Chemists warm and stir four 30 mL vials, Ø27.5 mm, in one quarter of a round heating stage, and must be able to lift all four out together while the other three quarters stay hot. The wells are fixed by their racks at 28 mm bore and 30 mm depth; the block rests by its weight on a flat heated carrier, inside a ring 14 mm high whose bore is Ø155 mm at the bottom and Ø157 mm at the mouth, with similar blocks against both straight sides. A Ø3 mm temperature probe drops in from above to measure close to the vials, a magnet turns below the carrier, the vials should reach 100 °C within 15 minutes, and the size must be known by colour; 5,000 a year.

Heat has to cross from carrier to glass quickly, so the block is 6061 aluminium: at 0.21 kg it needs only 0.21 × 900 × 80 = 15 kJ to warm by 80 K. I mill it from plate. In a casting, 1° of draft would open a 30 mm deep well by 1 mm, twice the vial's present clearance. Blue anodising marks the size.

The quarter has a 77 mm radius, 0.5 mm inside the ring, and each straight side stands back 0.15 mm so that it lifts without jamming. One well lies 26 mm from the centre and three at 60 mm. That leaves 2.5 mm between the outer wells and 1.9 mm at the sides. The floor is 3 mm, to keep the stirring bars near the magnet.

The Ø3.2 mm probe hole sits among three wells with at least 4 mm of metal to each, and is as deep as they are. Their 0.5 mm lead-ins thin these walls at the top. At 33 mm high, the block stands 19 mm above the ring, but that is no safe grip when it is hot: it burns bare fingers, and the neighbours leave only 4 mm of one straight side and 10 mm of the other clear for a glove. So an M5 hole, tapped 10 mm deep in its top, takes a screw-in handle with a heat-proof grip above the vials; placed as the probe hole's mirror image across the middle line, it keeps 3 mm of metal to the nearest well. The handle is a separate part, which I ask the lead engineer to supply with the stirrer: a Ø8 mm steel stem, 80 mm long because 72 mm vials stand 42 mm above the block and gloved fingers need the other 38 mm to close round the grip, with a crossbar as its grip, since the hole lies 13 mm from the centre of mass and the hand has to keep the block level.

CAD program (CadQuery, mm):

```python
"""Blue block."""

from math import asin, cos, degrees, radians, sin, sqrt
import cadquery as cq


def polar(radius, angle, centre=(0, 0)):
    return centre[0] + radius * cos(radians(angle)), centre[1] + radius * sin(radians(angle))


BLOCK_R, BLOCK_GAP, BLOCK_NOSE, BLOCK_EDGE, WELL_LEAD = 77, 0.15, 4, 0.8, 0.5
BLOCK_FLOOR, PROBE_HOLE = 3, 3.2
HANDLE_DRILL, HANDLE_LEAD, HANDLE_DEPTH = 4.2, 5.5, 12  # drilled for an M5 thread 10 deep
BLOCKS = {  # bearing of the middle line; well diameter and depth; rows of wells (radius, angles to each side); probe hole
    "Blue": (-64, 28, 30, [(26, [0]), (60, [0, 29.5])], (43, 17)),
    "Red": (26, 15.2, 20, [(30, [23]), (49, [11, 33]), (66, [0, 18, 36])], (37.5, 0)),
    "Gold": (116, 21.6, 31.7, [(29, [0]), (62, [0, 28])], (46, 13)),
    "Green": (206, 17.8, 26, [(34, [22]), (63, [11, 33])], (46, 0)),
}


def wells(colour):
    return [polar(radius, a) for radius, angles in BLOCKS[colour][3] for a in sorted({side * a for a in angles for side in (-1, 1)})]


def block_outline():
    nose = BLOCK_NOSE - BLOCK_GAP * sqrt(2)
    x, y = polar(BLOCK_R, 45 - degrees(asin(BLOCK_GAP / BLOCK_R)))
    return (
        cq.Workplane("XY")
        .moveTo(BLOCK_NOSE, -nose)
        .lineTo(x, -y)
        .threePointArc((BLOCK_R, 0), (x, y))
        .lineTo(BLOCK_NOSE, nose)
        .close()
    )


colour = "Blue"

_, d, depth, _, probe = BLOCKS[colour]
block = (
    block_outline()
    .extrude(depth + BLOCK_FLOOR)
    .edges("|Z").fillet(1.2)
    .faces(">Z").edges().chamfer(BLOCK_EDGE)
)
# for 30 ml vials
block = (
    block.faces(">Z").workplane(origin=(0, 0, 0))
    .pushPoints(wells(colour))
    .cskHole(d, d + 2 * WELL_LEAD, 90, depth)
)
block = (
    block.faces(">Z").workplane(origin=(0, 0, 0))
    .pushPoints([polar(*probe)])
    .cskHole(PROBE_HOLE, PROBE_HOLE + 2 * WELL_LEAD, 90, depth)
)
# tapped M5 for the screw-in handle, as the probe hole's mirror image
block = (
    block.faces(">Z").workplane(origin=(0, 0, 0))
    .pushPoints([polar(probe[0], -probe[1])])
    .cskHole(HANDLE_DRILL, HANDLE_LEAD, 90, HANDLE_DEPTH)
)

result = block
```
